A soft sponge ring, 104 mm outside and 68 mm inside, needs a stiff backing to turn it against a wet floor. On the shared axis, a hub offers an 11 mm stem to centre on and a 28 mm flange below, with pilots for three 2.9 mm thread-forming screws at a 10.5 mm radius, 120° apart. The sponge sticks to the underside and a damp cloth is pulled tightly over the edge. The whole 2.8 N of load may sit at the outer rim, and a stopped pad sees 0.33 N m. The workshop needs 1,000 a year and has little money for tooling.

Nothing here needs a third dimension, so I blank the disc from 1.5 mm ABS sheet. A steel-rule die cuts the rim, bore and screw holes in one stroke, so they stay true to each other, and it costs far less than a mould. ABS doesn't rust under a damp cloth and gives the sponge's adhesive a smooth face.

The diameter is the sponge's own 104 mm, which backs the ring right to its edge. The bore is 11.4 mm, 0.2 mm clear all round the stem, and the screw holes are 3.2 mm.

With 2.8 N at the rim, 38 mm from the flange's edge, the moment is 0.11 N m. Spread across the 100 mm chord beside the flange, that averages about 3 MPa. The disc does sag a little, which gives back some of the pad's lean.

CAD program (build123d, mm):

```python
"""Pad disc. Backs the sponge; the hub's stem centres it, and three screws hold it on the flange."""

from build123d import *

FOAM_D = 104
DISC_D, DISC_T, DISC_BORE, DISC_HOLE = FOAM_D, 1.5, 11.4, 3.2
DISC_SCREWS = 3
DISC_SCREW_R = 10.5
DISC_SCREW_START = 60

with BuildPart() as disc:
    with BuildSketch():
        Circle(DISC_D / 2)
        Circle(DISC_BORE / 2, mode=Mode.SUBTRACT)
        with PolarLocations(DISC_SCREW_R, DISC_SCREWS, DISC_SCREW_START):
            Circle(DISC_HOLE / 2, mode=Mode.SUBTRACT)
    extrude(amount=DISC_T)

result = disc.part
```
